A 3D camera has to ride beside the gripper on a robot's tool face, and this part carries it. The tool face, taken as datum, has four M6 threads and a 6 mm dowel on a 50 mm circle, the threads at 45° and the dowel at 90°, round a 31.5 mm recess. The part is clamped there by an 80 mm adapter below it, which carries the gripper. The adapter's 31.46 mm pilot is 11 mm long and must still enter the recess by 3 mm. The camera's upright mounting plate stands 62 mm from the tool axis, at 180°; three M4 screws, 22 mm apart, come through it 4 mm below the tool face. Camera and plate weigh 0.9 kg, centred 90 mm from the axis; allow 3 g in a hard stop. Each gram counts against the robot's payload. 1,000 a year, indoors.

The gripper's load passes through this part, so both faces must be flat and parallel. I mill it from 6061 plate; a bent sheet would have no edge thick enough for threads.

The pilot sets the thickness: 11 − 3 leaves 8 mm. That also leaves 2 mm of metal on each side of the M4 threads in the end face.

The plate is 64 mm wide, rounded about the tool axis and straight to the camera's side. A 20 × 52 mm window lightens it and leaves two rails, 6 × 8 mm each. In a 3 g stop they see 0.9 × 29.4 × 65 / 128 = 13 MPa, little for 6061. The end bar is 17 mm deep, so threads 13 mm deep stop short of the window.

The dowel's hole is 6.1 mm: the pilot centres the stack, and the dowel only keeps it from turning.

The model, in build123d:

```python
"""Camera bracket. A plate on the tool face; the adapter's pilot passes through it into the ISO 9409-1 recess."""

from build123d import *

POST_ANGLES = (45, 135, 225, 315)  # the tool face's M6 screws
CLEARANCE = {2.5: 2.9, 3: 3.4, 4: 4.5, 5: 5.5, 6: 6.6, 8: 9}
THREAD_DEEP = {2.5: 7, 3: 8, 4: 13, 6: 10.5}  # blind tapped holes
ISO_RECESS = 31.5
ISO_PCD = 50
ISO_PIN = 6
BRACKET_THICK, BRACKET_WIDE, BRACKET_REACH, BRACKET_SCREWS = 8, 64, 62, (-22, 0, 22)
BRACKET_WINDOW = (20, 52)
BRACKET_WINDOW_X = -35
WINDOW_R = 6
DOWEL_SLIP = ISO_PIN + 0.1  # the pilot centres the tooling; the dowel only clocks it
DOWN = (Align.CENTER, Align.CENTER, Align.MAX)


def ring_of(pcd, angles, z=0):
    """Places on a bolt circle: so many evenly spaced, or at these angles."""
    angles = [360 * k / angles for k in range(angles)] if isinstance(angles, int) else angles
    return [Rot(0, 0, a) * Pos(pcd / 2, 0, z) for a in angles]


ISO_SCREWS, ISO_DOWEL = ring_of(ISO_PCD, POST_ANGLES), ring_of(ISO_PCD, (90,))
BRACKET_END = [Pos(-BRACKET_REACH, y, -BRACKET_THICK / 2) * Rot(0, -90, 0) for y in BRACKET_SCREWS]


def bracket_outline():
    with BuildSketch() as sketch:
        Circle(BRACKET_WIDE / 2)
        Rectangle(BRACKET_REACH, BRACKET_WIDE, align=(Align.MAX, Align.CENTER))
    return sketch.sketch


def bracket_window():
    with BuildSketch() as sketch:
        with Locations((BRACKET_WINDOW_X, 0)):
            RectangleRounded(*BRACKET_WINDOW, WINDOW_R)
    return sketch.sketch


with BuildPart() as part:
    extrude(bracket_outline(), amount=-BRACKET_THICK)
    extrude(bracket_window(), amount=-BRACKET_THICK, mode=Mode.SUBTRACT)
    Hole(ISO_RECESS / 2)
    with Locations(ISO_SCREWS):
        Hole(CLEARANCE[6] / 2)
    with Locations(ISO_DOWEL):
        Hole(DOWEL_SLIP / 2)
    with Locations(BRACKET_END):
        Cylinder(4 / 2, THREAD_DEEP[4], align=DOWN, mode=Mode.SUBTRACT)

result = part.part
```
